When somebody twists a robot's head, the small gear that turns it must slip at 0.95 N m, and this part carries that gear on the motor's shaft. From the motor's mounting face, screw heads stand up to 6.4 mm, the 6 mm shaft ends at 21 mm with a flat from 9 mm onward, and the gear, of 10.1 mm bore, must lie at 14.8 to 20.8 mm between two 1 mm linings of 18 mm outside diameter. Beyond them follow a 4.76 mm ring that must turn with the part, with a 10.24 mm hole and a flat 4.12 mm off centre, then a 0.8 mm high disc spring that presses with 220 N, and two M10 x 0.75 nuts of 5 mm each; 300 are needed a year, for dry indoor use.

The stack needs a firm face on the motor's side, a spindle through it and a thread at the far end. One piece turned from C45 bar gives all three, and steel is needed because the spindle's wall is thin: 2 mm round the 6 mm bore, and 1 mm under the flat.

The collar is 18 mm across, to back the whole lining, and runs from 7.8 to 13.8 mm, clear of the screw heads. Its 6 mm length takes an M3 set screw that bears on the shaft's flat.

The 10 mm spindle continues to 38.8 mm, which leaves about 1.4 mm beyond the second nut. Its flat starts just before the ring and runs to the end. The gear's bore stays on the full round, so it can slip evenly. The thread begins 3 mm inside the ring, so the nuts can still tighten as linings wear, but only by 0.5 mm for the two together: there the ring meets the end of the spindle's flat and no longer presses on them. New linings must go in before that.

The model, in build123d:

```python
"""Turn clutch hub. z = 0 is the gear's face toward the motor, 14.76 from the motor's mounting face; z points away from the motor."""

from build123d import *

EDGE, FINE_EDGE = 0.5, 0.3  # lead-in chamfers
FACE_WIDTH = 6
SHAFT_D = 15
SHAFT_FLAT = 14
FRICTION_T = 1
TURN_SPIGOT = 10
TURN_FLAT = 9
TURN_LINING_D = 18
TURN_COLLAR_L = 6
TURN_CLUTCH_L = 24
TURN_SHAFT = (6, 21, 5.5, 12)
DOWN = (Align.CENTER, Align.CENTER, Align.MAX)


def bores(places, d, depth):
    """Round holes in the part that is being built, each going down its place's z."""
    with Locations(*places):
        Cylinder(d / 2, depth, align=DOWN, mode=Mode.SUBTRACT)


def turned_line(steps, way, edge):
    """The (r, z) corners of steps (diameter, from, to) outside (1) or in a bore (-1), with the free edges broken."""
    points = []
    for k, (d, z0, z1) in enumerate(steps):
        for z, near, toward in ((z0, steps[k - 1] if k else None, 1), (z1, steps[k + 1] if k + 1 < len(steps) else None, -1)):
            free = edge and (near is None or way * (d - near[0]) > 4 * edge)
            points += [(d / 2 - way * edge, z), (d / 2, z + toward * edge)][::toward] if free else [(d / 2, z)]
    return points


def turned(outside, inside=(), edge=EDGE):
    """A round piece along z."""
    core = turned_line(inside, -1, edge) if inside else [(0, outside[0][1]), (0, outside[-1][2])]
    with BuildPart() as piece:
        with BuildSketch(Plane.XZ):
            Polygon(*turned_line(outside, 1, edge), *core[::-1], align=None)
        revolve(axis=Axis.Z)
    return piece.part


def radial(r, z, angle=0):
    """A place on a round face, with its z pointing out."""
    return Rot(0, 0, angle) * Pos(r, 0, z) * Rot(0, 90, 0)


def clutch_flat(z0, z1, d=SHAFT_D, flat=SHAFT_FLAT):
    """The flat that drives a clutch's pressure rings, in the part that is being built."""
    with Locations((flat - d / 2, 0, z0)):
        Box(5, d, z1 - z0, align=(Align.MIN, Align.CENTER, Align.MIN), mode=Mode.SUBTRACT)


TURN_RING_Z, TURN_HUB_Z0 = FACE_WIDTH + FRICTION_T, -FRICTION_T - TURN_COLLAR_L
TURN_FLAT_Z = TURN_RING_Z - 0.5
TURN_CLUTCH_HUB = [(TURN_LINING_D, TURN_HUB_Z0, -FRICTION_T), (TURN_SPIGOT, -FRICTION_T, TURN_CLUTCH_L)], [(TURN_SHAFT[0], TURN_HUB_Z0, TURN_CLUTCH_L)]  # M10 x 0.75 on its end
TURN_CLUTCH_SET = 3, TURN_LINING_D / 2, TURN_HUB_Z0 + TURN_COLLAR_L / 2, (0,)


def set_places(screws):
    d, r, z, angles = screws
    return [radial(r, z, angle) for angle in angles]


with BuildPart() as hub:
    add(turned(*TURN_CLUTCH_HUB, edge=FINE_EDGE))
    bores(set_places(TURN_CLUTCH_SET), TURN_CLUTCH_SET[0], TURN_CLUTCH_SET[1])
    clutch_flat(TURN_FLAT_Z, TURN_CLUTCH_L, TURN_SPIGOT, TURN_FLAT)

result = hub.part
```
